- Bearing housing for a water-lance head that swings on a carriage.
- Datum: the front face of the carriage plate, on the swing axis.
- The plate is 25 thick, with a 70 bore and four M8 threads on a 90 circle.
- Two sealed bearings, 25 × 52 × 15, carry the head's shaft.
- The shaft's flange, 70 across, turns from 20 ahead of the datum; the head's back plate starts at 33.
- An angle encoder sits on the rear end, with three M4 screws on a 61 circle. The rear end may lie up to 60 behind the plate.
- Loads: 2,500 N upward at 80 ahead; 3 kN more at 22 ahead if the swing cylinder stalls.
- Water and grit.
- 30 a year.

The load hangs ahead of the plate, so the bearings should stand far apart. The hub is 85 mm long and runs from 16 mm ahead of the datum to 69 mm behind it. With two bearings 15 mm wide, the centres would be 70 mm apart, and a stalled cylinder would put (2,500 × 141.5 + 3,000 × 83.5) / 70 = 8.6 kN on the front one. That is above its usual static rating of 7.8 kN, and could dent its races. So the front seat is 20.6 mm deep, for a sealed double-row 3205, 25 × 52 × 20.6, rated at about 14 kN. The centres are then 67.2 mm apart, and the front bearing carries 2,500 × 141.5 / 67.2 = 5.3 kN under the jet and (2,500 × 141.5 + 3,000 × 83.5) / 67.2 = 9.0 kN in a stall. The brief has 15 mm for both bearings, so the head's designer is asked for this wider one in front, and for a spacer of 49.4 mm between the inner rings, 5.6 mm shorter than two narrow bearings would need.

Each bearing presses into a 52 mm seat, 0.015 mm tight, against a shoulder with a 46 mm bore. The 70 mm body fits the plate's bore with 0.05 mm of play. A flange, 110 mm across and 10 mm thick, takes the four M8 screws from the front, where their heads stay clear of the turning flange.

The rear face has three M4 threads for the encoder. The hub is turned. 6061 keeps it light on a carriage that keeps reversing.

The model, in CadQuery:

```python
"""Lean hub. Holds both lean bearings; z runs forward from its rear end."""

import math
import cadquery as cq

PITCH = {3: 0.5, 4: 0.7, 5: 0.8, 6: 1, 8: 1.25, 10: 1.5, 12: 1.75, 16: 2}
CLEAR = {3: 3.4, 4: 4.5, 5: 5.5, 6: 6.6, 8: 9, 10: 11, 12: 13.5, 16: 17.5}
GRIP = 0.015


def circle_of(diameter, angles):
    return [(diameter / 2 * math.cos(math.radians(a)), diameter / 2 * math.sin(math.radians(a))) for a in angles]


ENCODER_SCREWS = circle_of(61, (90, 210, 330))
ENCODER_TAP = 12
PLATE_T = 25
PLATE_REAR = -720
PLATE_FRONT = PLATE_REAR - PLATE_T
LEAN_BEARING, HUB_D, HUB_L, HUB_REAR, HUB_FLANGE_D, HUB_FLANGE_T = (25, 52, 15), 70, 85, -676, 110, 10
FRONT_BEARING_W = 20.6  # the front bearing is a double-row 3205, for the load of a stalled cylinder
HUB_BOLTS = circle_of(90, range(45, 405, 90))


def holes(d, spots, z, depth):
    """Cylinders to cut, that start at the spots at height z and run up."""
    return cq.Workplane("XY", origin=(0, 0, z)).pushPoints(spots).circle(d / 2).extrude(depth)


def blind_taps(m, spots, z, depth, run=3):
    """A blind thread, and the tap drill's run beyond it, in pitches."""
    drill = round(m - PITCH[m] + 0.01, 1)
    return holes(m, spots, z, depth).union(holes(drill, spots, z, depth + run * PITCH[m]))


def turned(profile):
    """A profile of (diameter, z), revolved about z."""
    return cq.Workplane("XZ").polyline([(d / 2, z) for d, z in profile]).close().revolve(360, (0, 0, 0), (0, 1, 0))


seat, width = LEAN_BEARING[1] - GRIP, LEAN_BEARING[2]
face = HUB_REAR - PLATE_FRONT
result = (
    turned([(seat + 1, 0), (HUB_D - 2.05, 0), (HUB_D - 0.05, 1), (HUB_D - 0.05, face), (HUB_FLANGE_D, face), (HUB_FLANGE_D, face + HUB_FLANGE_T), (HUB_D, face + HUB_FLANGE_T),
            (HUB_D, HUB_L), (seat + 1, HUB_L), (seat, HUB_L - 0.5), (seat, HUB_L - FRONT_BEARING_W), (46, HUB_L - FRONT_BEARING_W), (46, width), (seat, width), (seat, 0.5)])
    .cut(holes(CLEAR[8], HUB_BOLTS, face, HUB_FLANGE_T))
    .cut(blind_taps(4, ENCODER_SCREWS, 0, ENCODER_TAP))
)
```
